The clear lid of a food tray hangs on two bought friction hinges. Inside the lid, behind each hinge, something must take the hinge's screws and spread their pull over the acrylic.

- Hinge leaf, outside: 52 × 36 mm and 4 mm thick, with four screws at 38 × 20 mm about its middle.
- Lid wall between: 3 mm acrylic, flat for 44 mm up from its foot; the leaf's middle sits 24 mm up.
- Screws: M4 × 12 from outside. Their ends must not stand out over the food.
- Load: 1.6 N m at each hinge, when someone presses on the open lid.
- It is seen through the lid, next to white hinges, and it gets damp.
- 300 a year, two per robot.

Four loose nuts would load the acrylic at four points and collect dirt. One tapped plate spreads the clamping over the leaf's whole area, so I give it the leaf's outline: 52 × 36 mm with 3 mm corners. It also stays on the flat part of the wall and hides behind the leaf.

The thickness follows from the screws. Of their 12 mm, the leaf takes 4 and the wall 3, so a 5 mm plate ends flush with them and gives each M4 thread seven turns.

Across rows 20 mm apart, 1.6 N m pulls with 80 N, or 40 N a screw. Aluminium 5052 holds that easily, doesn't rust in the damp and adds little to the lid's weight. It is laser cut, tapped and powder coated white to match the hinges.

The part in OpenSCAD (millimetres):

```openscad
// Hinge plate.

$fn = 96;

HINGE_WIDTH = 52;
LEAF_HEIGHT = 36;
HINGE_SCREWS = [38, 20];
BACKING_T = 5;
CORNER_R = 3;
SCREW_D = 4;
eps = 0.01;

// A rectangle with rounded corners, centred on the origin.
module rounded_rectangle(width, height, r) {
    offset(r = r)
        square([width - 2 * r, height - 2 * r], center = true);
}

// Places its children at the corners of a rectangle.
module grid(width, height) {
    for (j = [-1, 1], i = [-1, 1])
        translate([i * width / 2, j * height / 2, 0])
            children();
}

module hinge_plate() {
    difference() {
        linear_extrude(height = BACKING_T)
            rounded_rectangle(HINGE_WIDTH, LEAF_HEIGHT, CORNER_R);
        grid(HINGE_SCREWS[0], HINGE_SCREWS[1])
            translate([0, 0, -eps])
                cylinder(d = SCREW_D, h = BACKING_T + 2 * eps);
    }
}

hinge_plate();
```
